In a small two-finger gripper one link is driven by a servo, and this one must copy its swing in mirror image to move the second finger. The two links' pivots are 26 mm apart, and the driven one carries gear teeth of module 1 on a 26 mm pitch circle, 3.7 mm thick. When both links stand 25° outward, one of its teeth points straight at this link's pivot. This link turns on an M3 screw in the gripper's frame, and 24 mm from there an M3 screw joins it to the finger; frame and finger have their faces in one plane. It swings from 11.5° inward to 40° outward of the gripper's axis. A parallel link, 8 mm wide, moves beside it with its pivot 14 mm further out. The teeth pass on 0.09 N m. Use is indoors and dry, and one link a year is enough.

Equal and opposite motion needs equal pitch circles, so this link also has a 13 mm pitch radius. The swing is 51.5° and one tooth of 26 covers 13.8°, so four teeth are enough and the rest of the circle is left off. That keeps the side toward the parallel link free.

The tooth force is 0.09 / 0.013 = 7 N. On a plate 3.7 mm thick, as thick as its mate, that is under 6 MPa, so PLA will do. The link is printed flat and solid, which lays the strands along the arm and round the teeth.

The arm is 8 mm wide and grows to 11 mm round the pivot, with a web that runs from the arm to the last tooth. Both holes are 3.4 mm, so the link turns freely on its M3 screws. The teeth are cut 0.1 mm thin so that they do not bind.

CAD program (FreeCAD, mm):

```python
"""Idler link. It turns about Y; the faces of frame and finger lie at y = -17, and the plate from y = -17.3 to -21."""

import FreeCAD as App
import Part
from FreeCAD import Vector
from math import acos, cos, degrees, pi, radians, sin, tan

CLEAR = {2: 2.4, 3: 3.4, 4: 4.5, 5: 5.5, 6: 6.6}
LINK = 24
LINK_ANGLE = 25
LINK_Y = (17.3, 21)
LINK_R = 4
SECTOR_MODULE, SECTOR_TEETH = 1, 26
SIDES = (1, -1)  # the two flanks of a tooth
OUT = Vector(0, -1, 0)


def point(x, z):
    """A point on the inner face of the plate."""
    return Vector(x, -LINK_Y[0], z)


def polar(r, angle):
    return point(r * cos(radians(angle)), r * sin(radians(angle)))


def line(a, b):
    return Part.LineSegment(a, b).toShape()


def arc(a, b, c):
    return Part.Arc(a, b, c).toShape()


def plate(edges):
    """The thickness of the link on a closed outline, its edges given in order."""
    return Part.Face(Part.Wire(edges)).extrude(OUT * (LINK_Y[1] - LINK_Y[0]))


def gear_sector(module, teeth, only, turn, play=0.0, addendum=1.0):
    """Involute teeth of 20 degrees, the first toward +x before the turn. only: the teeth of a sector."""
    r, angle = module * teeth / 2, radians(20)
    base, tip, root = r * cos(angle), r + module * addendum, r - module * 1.25
    involute = lambda a: tan(a) - a
    half = lambda at: degrees((pi * module / 2 - play) / (2 * r) + involute(angle) - involute(acos(base / max(at, base))))
    low, step = max(root, base), 360 / teeth
    flank = (low, (low + tip) / 2, tip)

    start, end = turn + (only[0] - 0.4) * step, turn + (only[-1] + 0.4) * step
    a, b = polar(root, start), polar(root, end)
    solids = [plate([line(point(0, 0), a), arc(a, polar(root, (start + end) / 2), b), line(b, point(0, 0))])]
    for k in only:
        mid = turn + k * step
        a, b = [polar(root - module, mid + way * half(low)) for way in SIDES]
        left, right = [[polar(at, mid + way * half(at)) for at in flank] for way in SIDES]
        solids.append(plate([
            line(a, left[0]),
            arc(*left),
            line(left[2], right[2]),
            arc(*reversed(right)),
            line(right[0], b),
            line(b, a),
        ]))
    return solids


def sector_link():
    """An inner link along Z from its pivot, with the teeth that mesh with the other side's."""
    step = 360 / SECTOR_TEETH
    first = -1.5 * step
    turn = first - LINK_ANGLE
    solids = gear_sector(SECTOR_MODULE, SECTOR_TEETH, range(1, 5), turn, play=0.1)

    boss = Part.makeCylinder(LINK_R + 1.5, LINK_Y[1] - LINK_Y[0], point(0, 0), OUT)

    # the arm, whose lower end lies within the boss
    a, b = point(LINK_R, 0), point(LINK_R, LINK)
    c, d = point(-LINK_R, LINK), point(-LINK_R, 0)
    arm = plate([line(a, b), arc(b, point(0, LINK + LINK_R), c), line(c, d), line(d, a)])

    # the web between arm and teeth
    a, b = point(0, 0), point(0, LINK - 6)
    c = polar(SECTOR_MODULE * (SECTOR_TEETH / 2 - 1.3), turn + 4 * step)
    web = plate([line(a, b), line(b, c), line(c, a)])

    return boss.multiFuse([arm, web] + solids)


link = sector_link()
for z in (0, LINK):
    link = link.cut(Part.makeCylinder(CLEAR[3] / 2, LINK_Y[1] + 1, Vector(0, 0, z), OUT))

result = link.removeSplitter()
Part.show(result)
```
